Wheel hubs and steering units of a crop robot run on greased bearings. This ring closes the housing's open end and holds the shaft seal.

Heights are from the housing's end face, positive outward:
- housing bore 74.94 mm, with four M5 threads on an 86 mm circle; on the hubs the end face is 104 across, and on the steering units it lies in a 112 mm recess;
- seal 68 outside, 55 inside, 8 wide;
- a shaft flange turns at height 7, across the whole face;
- the bearing begins at −2. Its thrust goes into a shoulder of the housing, not into this ring.

Mud and hose water reach the hubs. 320 a year.

No bearing load arrives here, so the ring only has to keep the seal central and the joint shut. Aluminium is strong enough for that. I turn it from 6061 tube and anodise it against mud and wash water.

Outside it is 104 mm, flush with the hub and free in the steering recess. The rim is 6 mm thick, which leaves 1 mm to the turning flange. Screw heads would touch that flange, so the four M5 screws are countersunk.

A spigot 2 mm long and 74.86 across enters the bore with 0.08 of play and centres the ring. Rim and spigot together make 8 mm, the width of the seal, which is pressed into a 68 mm bore straight through. Both diameters can be turned in one chucking, so the seal runs true to the housing.

Between bare faces hose water would creep in, and through the spigot's 0.08 of play to the bearing. So the rim's face takes a film of liquid gasket before the ring is screwed on. It also runs round each screw hole, for water gets past the screws' heads. The screws squeeze the film so thin that the 1 mm to the flange remains. Whenever the ring comes off, both faces are cleaned and the film is renewed.

The model, in build123d:

```python
"""Bearing retainer. z points into the housing, whose end face is at z = 17; the brief's heights are 17 - z."""

import math
from build123d import *

BEARING_D = 75
CUP_SEAT_D = BEARING_D - 0.06  # bored tight, for a housing of aluminium
SEAL_D = 68
RETAINER_Z = 11
MOUTH_Z = 17
BEARING_Z = 19
RETAINER_D, RETAINER_PCD = 104, 86
Z = Vector(0, 0, 1)
CLEAR = {3: 3.4, 4: 4.5, 5: 5.5, 6: 6.6, 8: 9, 10: 11}  # ISO 273 medium


def sin(angle):
    return math.sin(math.radians(angle))


def cos(angle):
    return math.cos(math.radians(angle))


def tan(angle):
    return math.tan(math.radians(angle))


def frame(origin, z=Z, x=None):
    return Plane(origin=origin, z_dir=z, x_dir=x).location


def ring(pcd, count, start=0):
    return [(pcd / 2 * cos(start + 360 * k / count), pcd / 2 * sin(start + 360 * k / count)) for k in range(count)]


def tangents(before, corner, after, radius):
    """Where an arc of that radius leaves and meets the two legs of a corner, and its middle."""
    a, b = (before - corner).normalized(), (after - corner).normalized()
    half = a.get_angle(b) / 2
    return corner + a * (radius / tan(half)), corner + (a + b).normalized() * (radius / sin(half) - radius), corner + b * (radius / tan(half))


def outline(points, plane=Plane.XY):
    """A closed sketch through corners (u, v) or (u, v, radius)."""
    at = [Vector(p[0], p[1]) for p in points]
    arcs = [tangents(at[k - 1], at[k], at[(k + 1) % len(at)], p[2]) if p[2:] and p[2] else (at[k],) for k, p in enumerate(points)]
    with BuildSketch(plane) as sketch:
        with BuildLine():
            for last, arc in zip(arcs[-1:] + arcs, arcs):
                if (arc[0] - last[-1]).length > 1e-6:
                    Line(last[-1], arc[0])
                if len(arc) == 3:
                    ThreePointArc(*arc)
        make_face()
    return sketch.sketch


def section(profile):
    """The half section of a round piece about z, from (radius, z) corners."""
    return outline(profile, Plane.XZ)


def pins(starts, along, d, length, mode=Mode.ADD):
    with Locations(*[frame(start, along) for start in starts]):
        Cylinder(d / 2, length, align=(Align.CENTER, Align.CENTER, Align.MIN), mode=mode)


def holes(starts, along, d, depth):
    pins(starts, along, d, depth, Mode.SUBTRACT)


def countersinks(starts, along, m):
    """For ISO 10642 heads."""
    with Locations(*[frame(start, along) for start in starts]):
        Cone(1.12 * m, m / 2, 0.62 * m, align=(Align.CENTER, Align.CENTER, Align.MIN), mode=Mode.SUBTRACT)


def level(points, z):
    return [(x, y, z) for x, y in points]


# The rim's face at MOUTH_Z takes a film of liquid gasket at assembly
RETAINER_PROFILE = [(SEAL_D / 2 + 0.5, RETAINER_Z), (RETAINER_D / 2 - 0.5, RETAINER_Z), (RETAINER_D / 2, RETAINER_Z + 0.5), (RETAINER_D / 2, MOUTH_Z),
                    (CUP_SEAT_D / 2 - 0.04, MOUTH_Z), (CUP_SEAT_D / 2 - 0.04, BEARING_Z - 0.5), (CUP_SEAT_D / 2 - 0.54, BEARING_Z), (SEAL_D / 2, BEARING_Z), (SEAL_D / 2, RETAINER_Z + 0.5)]
RETAINER_SCREWS = ring(RETAINER_PCD, 4, 45)

with BuildPart() as retainer:
    revolve(section(RETAINER_PROFILE), Axis.Z)
    holes(level(RETAINER_SCREWS, RETAINER_Z), Z, CLEAR[5], MOUTH_Z - RETAINER_Z)
    countersinks(level(RETAINER_SCREWS, RETAINER_Z), Z, 5)

result = retainer.part
```
